A brush motor lies in a watertight PC-ABS pod inside a turning roller, and this piece shuts the pod, carries one end of the roller and stops the pod from turning. Measured outward from the pod's mouth, which is 29.8 mm in bore and 33.8 mm outside, the motor's back lies at −6.5 mm; a foam ring 21 x 29 x 3 mm on it should be squeezed to 2 mm. The roller's bearing, 24.3 mm in bore, runs from 4 to 13.5 mm. A fixed wall from 15.5 to 18 mm has a slot 14.3 mm wide, open below. Outside it, from 18.5 mm, a housing that is fitted later has a socket, 14.4 x 18.4 mm inside and open to the rear, which keeps the piece up in the slot; the room inside the socket is free to 30 mm. One 4 mm cable leaves toward the rear. Loads are 1 N m and 100 N, at 3 m depth; 4,000 a year.

The joint to the pod must hold water out for good, so I mould the cap in the pod's own PC-ABS and weld it ultrasonically. That saves a seal and screws where there is no room for them. Two flat faces would melt only in patches and leak, so a ridge runs all the way round the flange's inner face, 0.5 mm high with a 60° tip, on a circle 31.8 mm across, the middle of the pod's 2 mm rim. It melts first, and its section of 0.14 mm² spreads over the rim as a film some 0.07 mm thick.

A short spigot enters the mouth and ends 4.5 mm inside, which squeezes the foam to 2 mm and holds the motor on its seat. The flange outside is 2.2 mm thick and as wide as the pod.

Beyond it comes the journal, 24 mm across. The mould parts at the flange, so no seam runs over the bearing surface. The journal is hollow, and its cup is filled with resin round the cable, 12 mm deep, to stop water creeping along the jacket.

The end is a hollow neck, 14 x 18 mm. Its flats bear in the 14.3 mm slot over some 12 mm, so 1 N m puts about 80 N on them. The neck ends at 23 mm, 4.5 mm deep in the housing's socket, so it can't drop out of the slot. A notch lets the cable out to the rear.

CAD program (build123d, mm):

```python
"""Pod cap. It shuts the pod, holds the motor on its seat by a foam ring, and is the roller's journal on this side. The cable is potted in its cup.
z runs outward from the robot's middle plane, and the pod's mouth lies at z = 187; x points forward and y up."""

import math
from build123d import *

WALL = 2.5
DRAFT = 1.0
FINE_DRAFT = 0.6  # of the neck, inside and out, and of the pod's bore
PAD_GAP = 2
CABLE_D = 4  # of the brush motor's cable
JOURNAL_D, JOURNAL_Y, NECK, NECK_END_Y = 24, (187, 201.5), (14, 18), 210
BRUSH_MOTOR_D = 28
BRUSH_MOTOR_Y = (108.5, 180.5)
HOOD_END_Y = 205
RIDGE_H, RIDGE_TIP = 0.5, 60  # the ridge that melts in the weld: its height, and the degrees at its tip


def lean(height, draft=DRAFT):
    return abs(height) * math.tan(math.radians(draft))


def outline(corners, inset=0.0, z=0.0, plane=Plane.XY):
    """A face through corners (x, y) or (x, y, radius), moved inward by inset, at height z over the plane."""
    points = [Vector(c[0], c[1]) for c in corners]
    sense = math.copysign(1, sum(a.cross(b).Z for a, b in zip(points, points[1:] + points[:1])))
    bends = []
    for k, corner in enumerate(corners):
        a, b = (points[k] - points[k - 1]).normalized(), (points[(k + 1) % len(points)] - points[k]).normalized()
        turn = sense * math.atan2(a.cross(b).Z, a.dot(b))
        inward, convex = Vector(-a.Y - b.Y, a.X + b.X).normalized() * sense, math.copysign(1, turn)
        tip = points[k] + inward * (inset / math.cos(turn / 2)) + Vector(0, 0, z)
        radius = max(corner[2] - inset * convex, 0.3) if len(corner) > 2 and corner[2] else 0
        run = radius * math.tan(abs(turn) / 2)
        bends.append((tip - a * run, tip + inward * (convex * radius * (1 / math.cos(turn / 2) - 1)), tip + b * run))
    edges = []
    for bend, following in zip(bends, bends[1:] + bends[:1]):
        if (bend[0] - bend[2]).length > 1e-6:
            edges.append(Edge.make_three_point_arc(*bend))
        if (bend[2] - following[0]).length > 1e-6:
            edges.append(Edge.make_line(bend[2], following[0]))
    return Face(Wire(edges)).moved(plane.location)


def rectangle(x0, x1, y0, y1, radius=0):
    return [(x0, y0, radius), (x1, y0, radius), (x1, y1, radius), (x0, y1, radius)]


def drafted(corners, z0, z1, draft=DRAFT, inset=0.0, plane=Plane.XY):
    """A prism from z0 to z1 that narrows by its draft on the way (it widens if the draft is negative)."""
    return Solid.make_loft([outline(corners, inset, z0, plane).outer_wire(), outline(corners, inset + lean(z1 - z0, draft), z1, plane).outer_wire()], ruled=True)


def section(corners):
    """A half section (radius, z), to revolve about Z."""
    return outline(corners, plane=Plane.XZ)


def neck_plan(play=0.0):
    """The flatted neck of a roller journal."""
    w, h = NECK[0] / 2 + play, NECK[1] / 2 + play
    return rectangle(-w, w, -h, h, 3 + play)


POD_MOUTH_R = BRUSH_MOTOR_D / 2 + 0.1 + lean(JOURNAL_Y[0] - BRUSH_MOTOR_Y[0], FINE_DRAFT)


def neck(z0):
    return drafted(neck_plan(), z0, NECK_END_Y, FINE_DRAFT, -lean(HOOD_END_Y - 3 - z0, FINE_DRAFT))


(a, b), r, back = JOURNAL_Y, JOURNAL_D / 2, BRUSH_MOTOR_Y[1] + PAD_GAP
ridge_r, ridge_half = POD_MOUTH_R + 1, lean(RIDGE_H, RIDGE_TIP / 2)  # on the middle of the pod's rim; drawn as moulded, before it melts
with BuildPart() as cap:
    revolve(section([(POD_MOUTH_R - 2, back), (POD_MOUTH_R - 0.2, back), (POD_MOUTH_R - 0.05, a), (ridge_r - ridge_half, a), (ridge_r, a - RIDGE_H), (ridge_r + ridge_half, a), (POD_MOUTH_R + 2, a), (POD_MOUTH_R + 2, a + 2.2), (r + 0.05, a + 2.2), (r - 0.06, b - 0.5), (r - 0.5, b), (0, b), (0, b - WALL), (r - 2.6, b - WALL), (r - 2.4, a), (POD_MOUTH_R - 2.1, a)]), Axis.Z)
    add(neck(b))
    add(drafted(neck_plan(-2.4), NECK_END_Y, b, FINE_DRAFT), mode=Mode.SUBTRACT)
    add(drafted(rectangle(-12, 0, -2.5, 2.5), NECK_END_Y, HOOD_END_Y, DRAFT), mode=Mode.SUBTRACT)
    Hole(CABLE_D / 2, 230)

result = cap.part
```
